Design the side plate that carries the two idler wheels of a tracked classroom robot, one plate a side, 100,000 a year.

Datum: the low idler's axle. The nose idler's axle is 31.6 mm forward and 31.6 mm up. Each axle is an M4 screw end whose 4.9 mm shoulder is drawn against the plate's outer face. Two cross beams butt against the inner face, each with two M4 threads: one pair 48 and 64 mm back, both 8 mm up; the other 14.6 mm forward, 9.9 and 25.9 mm up. An outer plate shares the first pair.

The track runs round the plate, its inner face 19.8 mm from the axles' centres. It pulls the nose wheel with up to 33 N, 16 mm out from the middle of the plate's thickness.

Pupils rebuild the robot with M4 parts on an 8 mm grid. In wheeled builds a gearmotor must fit near the nose: round boss 9.8 mm, two M4 threads 24 mm from its output and 16 mm apart.

Both axles and both beams lie along two lines that meet at 45°, so the plate is a bent strip, 24 mm wide and 3 mm thick. It stays well inside the track. I choose 6061-T6, blanked and anodised.

The axle holes are 4.1 mm with no chamfer, to leave a seat under the 4.9 mm shoulder. All other screw holes are 4.2 mm, in pairs 16 mm apart along the long arm, with a 4.2 mm slot between the rows that has wider bulges.

A 10 mm hole in the short arm clears the gearmotor's boss, and two holes 24 mm from it take its screws. The short arm is weakest at the large hole: 14 mm of width remains, and 33 N × 16 mm gives 25 MPa.

The slot and outline are punched, but the round holes are drilled. Two of them on the short arm are only 0.5 mm apart, and the large hole leaves 0.95 mm beside the nose axle; a punch would tear such webs. I accept them so that both wheeled and tracked builds fit one plate.

The part in CadQuery (millimetres):

```python
"""Angled plate."""

import math
import cadquery as cq

GRID = 8
PITCH = 2 * GRID
HOLE = 4.2  # clears M4
STRIP = 24  # width of both arms
PLATE_T = 3
PLATE_R = 1.5
SLOT_BULGE = 7.5
ARM_ANGLE = 45
ARM_MITRE = GRID * math.tan(math.radians(ARM_ANGLE / 2))
ARM_EYE = 5 * GRID - ARM_MITRE  # from the low axle to the large hole
ARM_EYE_D = 10
ARM_NOSE = ARM_EYE + GRID
ARM_KNEE_R = 5
LONG_ARM = 4 * PITCH
AXLE_HOLE = 4.1  # close and without a chamfer, as a seat for the axle screw's 4.9 mm shoulder
MOUNT_X = -24
SIDES = (1, -1)


def outline(points):
    """A face from corners (x, y, radius)."""
    corners = [p[:2] for p in points]
    sketch = cq.Sketch().polygon(corners + corners[:1])
    for x, y, radius in points:
        sketch = sketch.reset().vertices(cq.selectors.NearestToPointSelector((x, y, 0))).fillet(radius)
    return sketch.reset()


def on_arm(along, across=0):
    """A place on the angled plate's short arm, from the low axle."""
    c, s = math.cos(math.radians(ARM_ANGLE)), math.sin(math.radians(ARM_ANGLE))
    return (-along * c + across * s, along * s + across * c)


NOSE = on_arm(ARM_NOSE)

half, end = STRIP / 2, LONG_ARM + GRID / 2
knee = half * math.tan(math.radians(ARM_ANGLE / 2))
tip_r = half - 0.01
corners = [(-knee, -half, ARM_KNEE_R), (end, -half, PLATE_R), (end, half, PLATE_R), (knee, half, ARM_KNEE_R),
           (*on_arm(ARM_EYE + half, half), tip_r), (*on_arm(ARM_EYE + half, -half), tip_r)]

holes = [(x, y) for x in range(0, LONG_ARM + 1, PITCH) for y in (-GRID, GRID)] + [(LONG_ARM, 0)]
slant = GRID * math.sin(math.radians(ARM_ANGLE))
holes += [on_arm(ARM_EYE - GRID - k * slant, s * (GRID - k * slant)) for k in range(3) for s in SIDES]  # an upright and a level row of three
holes += [on_arm(ARM_EYE + MOUNT_X, s * GRID) for s in SIDES]  # takes a gearmotor in the wheeled builds

bulges = list(range(GRID, LONG_ARM, PITCH))

result = (
    cq.Workplane("XY")
    .placeSketch(outline(corners))
    .extrude(PLATE_T)
    .pushPoints([((bulges[0] + bulges[-1]) / 2, 0)])
    .slot2D(bulges[-1] - bulges[0] + HOLE, HOLE)
    .cutBlind(PLATE_T)
    .pushPoints(holes)
    .circle(HOLE / 2)
    .cutBlind(PLATE_T)
    .pushPoints([(x, 0) for x in bulges])
    .circle(SLOT_BULGE / 2)
    .cutBlind(PLATE_T)
    .pushPoints([on_arm(ARM_EYE)])
    .circle(ARM_EYE_D / 2)
    .cutBlind(PLATE_T)
    .pushPoints([(0, 0), NOSE])
    .circle(AXLE_HOLE / 2)
    .cutBlind(PLATE_T)
)
```
